- Holds the outer end of the tube that joins a drone's wing to its body, and passes its load into the wing.
- Datum: x aft, z from the chord plane; the rib's mid-plane is at y 560.
- Joining tube: 16 mm, square to the rib at x 368, z 4, ending at y 562. Its other wing support is at y 377.
- Spar tube: 12 mm, swept 17°, crossing at x 453.6, z 3.5.
- Three 5 mm foam webs drop in from above at x 335, 390 and 445, swept 25°, 21° and 17°.
- Skins: inner surfaces supplied. The nose must stay clear to 14 mm behind the leading edge (x 279). A spar plate closes the wing at x 540.
- A servo lead passes near x 488.
- Load at 4 g: 17 N m over 183 mm, or 93 N.
- 120 a year, two per aircraft.

With 93 N on a 16 mm tube, a 3 mm plywood rib sees 93 / (16 × 3) = 2 MPa, so thin plywood is enough. Laser cutting makes the aerofoil outline and all the openings in one pass, and the same blank serves both wings.

The rib is about 35 mm high at the joining tube. The 16.2 mm hole leaves roughly 10 mm of wood above it and 8 below. The spar crosses at a slant, so its hole is a slot, 13.7 × 12.2 mm, which lets a straight tube through a square-cut plate.

The webs sit in notches 4 mm deep in the top edge. They are 6.4 to 7.1 mm wide, since each web also crosses at a slant. Shallow notches keep most of the rib's height, with about 7 mm of wood left between the aft notch and the spar's hole.

Two windows lighten the rib, with 5 mm rims along the skins. The aft one also passes the servo lead.

CAD program (FreeCAD, mm):

```python
"""Joiner rib, drawn flat: x is aft as in the brief, y here is the brief's z, and the thickness runs from z 0 to 3, with the mid-plane (the brief's y 560) at 1.5."""

import math
import FreeCAD as App
import Part
from FreeCAD import Vector

HALF_SPAN, JOINT_Y = 1000, 375
NOSE_X, LEAD_SWEEP, NOSE_ROUND = -25, 28.5, 6
TAIL_X, TRAIL_SWEEP, TAIL_ROUND, TRAIL_HALF = 505, 13.1, 20, 1.4
WING_ROWS = [(0, 88, 0.43, 0.54, 1.55, 58, 0.32), (65, 85, 0.41, 0.63, 1.7, 53, 0.33), (110, 76, 0.40, 0.71, 1.8, 43, 0.34),
             (160, 58, 0.38, 0.73, 1.8, 31, 0.34), (220, 42, 0.34, 0.67, 1.8, 21, 0.33), (290, 31, 0.28, 0.59, 1.8, 17, 0.31),
             (JOINT_Y, 27, 0.25, 0.52, 1.75, 16, 0.30), (870, 17, 0.27, 0.52, 1.5, 9, 0.30), (935, 14, 0.28, 0.52, 1.4, 7.5, 0.30),
             (979, 8.5, 0.32, 0.52, 1.3, 5, 0.32), (997, 3.5, 0.38, 0.5, 1.2, 2.8, 0.38), (HALF_SPAN, 1.6, 0.4, 0.5, 1.2, 1.6, 0.4)]
BELLY_NOSE, BELLY_REFLEX = 0.5, 1.4
WING_SKIN = 0.78
BOND = 0.14
LAP = 14
PLY, SLOT_PLAY, RIM = 3, 0.2, 6
JOINER_X = 368
JOINER_Z = 4
JOINER_D = 16
RIB_Y = 560
SPAR_X = 398
SPAR_Y = JOINT_Y + 3
SPAR_Z = 3.5
SPAR_SWEEP = 17
SPAR_D = 12
WEBS = ((250, 25), (320, 21), (SPAR_X - 9, SPAR_SWEEP))
WEB_THICK = 5
WEB_NOTCH = 4
HINGE_X = 500
HINGE_SWEEP = 16.9
HINGE_SPAR_AT = 12


def cos(a):
    return math.cos(math.radians(a))


def tan(a):
    return math.tan(math.radians(a))


def steps(a, b, n):
    return [a + (b - a) * k / n for k in range(n + 1)]


def between(rows, at):
    """A table's row at any station, on curves that pass through its rows and never overshoot them."""
    rates = [[(v - u) / (b[0] - a[0]) for u, v in zip(a, b)] for a, b in zip(rows, rows[1:])]
    first = [1] + [0] * (len(rows[0]) - 1)  # level on the centreline
    slopes = [first, *([2 * p * q / (p + q) if p * q > 0 else 0 for p, q in zip(a, b)] for a, b in zip(rates, rates[1:])), rates[-1]]
    k = min(max(sum(r[0] <= at for r in rows) - 1, 0), len(rows) - 2)
    h = rows[k + 1][0] - rows[k][0]
    t = (at - rows[k][0]) / h
    return [(1 + 2 * t) * (1 - t) ** 2 * a + t * (1 - t) ** 2 * h * p + t * t * (3 - 2 * t) * b + t * t * (t - 1) * h * q
            for a, b, p, q in zip(rows[k], rows[k + 1], slopes[k], slopes[k + 1])][1:]


def lead(y):
    return NOSE_X + tan(LEAD_SWEEP) * math.hypot(y, NOSE_ROUND)


def trail(y):
    return TAIL_X + tan(TRAIL_SWEEP) * math.hypot(y, TAIL_ROUND)


def aerofoil(s, high, at, nose, reflex, edge):
    """Height of a reflexed section at the fraction s of its chord."""
    if s < at:
        return high * (1 - (1 - max(s, 0) / at) ** 2) ** nose
    u = (s - at) / (1 - at)
    return edge + (high - edge) * (1 - reflex * u * u + (reflex - 1) * u ** 3)


def height(x, y, side):
    crown, at, nose, reflex, belly, belly_at = between(WING_ROWS, y)
    shape = (crown, at, nose, reflex) if side > 0 else (belly, belly_at, BELLY_NOSE, BELLY_REFLEX)
    return aerofoil((x - lead(y)) / (trail(y) - lead(y)), *shape, TRAIL_HALF)


def normal(x, y, side, step=0.01):
    dx, dy = height(x + step, y, side) - height(x - step, y, side), height(x, y + step, side) - height(x, y - step, side)
    n = Vector(-dx, -dy, 2 * step * side)
    n.normalize()
    return n


def level(x, y, side, depth=0.0):
    """z of the crown (side 1) or the belly (-1), or of a layer so deep under it."""
    return side * height(x, y, side) - depth / normal(x, y, side).z


def rib_levels(y, skin):
    """How far down and up a plate reaches at each station."""
    return lambda u: [pick(level(u, y + d, side, skin + BOND) for d in (-PLY / 2, PLY / 2)) for pick, side in ((max, -1), (min, 1))]


def curve(points):
    spline = Part.BSplineCurve()
    spline.interpolate(points)
    return spline.toShape()


def former(levels, stations):
    """The face between belly and crown."""
    belly = [Vector(u, levels(u)[0], 0) for u in stations]
    crown = [Vector(u, levels(u)[1], 0) for u in stations[::-1]]
    return Part.Face(Part.Wire([curve(belly), Part.makeLine(belly[-1], crown[0]), curve(crown), Part.makeLine(crown[-1], belly[0])]))


def rib_stations(y, setback, end):
    nose = lead(y + PLY / 2) + setback
    return [nose + (end - nose) * (1 - cos(a)) for a in steps(8, 90, 20)]


def window(levels, u0, u1, rim=RIM):
    """A lightening hole that leaves a rim along both skins."""
    (a0, a1), (b0, b1) = [(low + rim, high - rim) for low, high in (levels(u0), levels(u1))]
    corners = [Vector(u0, a0, 0), Vector(u1, b0, 0), Vector(u1, b1, 0), Vector(u0, a1, 0)]
    hole = Part.Face(Part.makePolygon(corners + corners[:1])).extrude(Vector(0, 0, PLY))
    upright = [e for e in hole.Edges if abs(e.CenterOfMass.z - PLY / 2) < 1e-3]
    return hole.makeFillet(min(6, 0.38 * min(a1 - a0, b1 - b0)), upright)


def disc(u, v, d):
    return Part.makeCylinder(d / 2, PLY, Vector(u, v, 0))


def slot(u, v, length, d):
    h, r = (length - d) / 2, d / 2
    a, b, c, e = Vector(u - h, v - r, 0), Vector(u + h, v - r, 0), Vector(u + h, v + r, 0), Vector(u - h, v + r, 0)
    sides = [Part.LineSegment(a, b), Part.Arc(b, Vector(u + h + r, v, 0), c),
             Part.LineSegment(c, e), Part.Arc(e, Vector(u - h - r, v, 0), a)]
    return Part.Face(Part.Wire([s.toShape() for s in sides])).extrude(Vector(0, 0, PLY))


def hinge_x(y):
    return HINGE_X + (y - JOINT_Y) * tan(HINGE_SWEEP)


def web_crossing(x, sweep, y):
    """Where a web meets the station y: x, and the floor of the rib's notch."""
    x += (y - SPAR_Y) * tan(sweep)
    return x, level(x, y, 1, WING_SKIN + BOND) - WEB_NOTCH


def slanted(through, thick, sweep):
    """The width of a gap in one plate for another that crosses it at a slant."""
    return (through + SLOT_PLAY) / cos(sweep) + thick * tan(sweep)


def web_notches(y):
    notches = []
    for web_x, sweep in WEBS:
        x, floor = web_crossing(web_x, sweep, y)
        width = slanted(WEB_THICK, PLY, sweep)
        notches.append(Part.makeBox(width, 20, PLY, Vector(x - width / 2, floor, 0)))
    return notches


windows = ((305, 325), (470, 520))
cuts = [disc(JOINER_X, JOINER_Z, JOINER_D + SLOT_PLAY), *web_notches(RIB_Y)]

y, levels = RIB_Y, rib_levels(RIB_Y, WING_SKIN)
end = hinge_x(y - PLY / 2) - (HINGE_SPAR_AT + PLY) / cos(HINGE_SWEEP) - 0.1
# long, since the spar passes at a slant
spar_hole = slot(SPAR_X + (y - SPAR_Y) * tan(SPAR_SWEEP), SPAR_Z, slanted(SPAR_D, PLY, SPAR_SWEEP), SPAR_D + SLOT_PLAY)

plate = former(levels, rib_stations(y, LAP, end)).extrude(Vector(0, 0, PLY))
result = plate.cut([spar_hole, *cuts, *[window(levels, *u, rim=RIM - 1) for u in windows]])
Part.show(result)
```
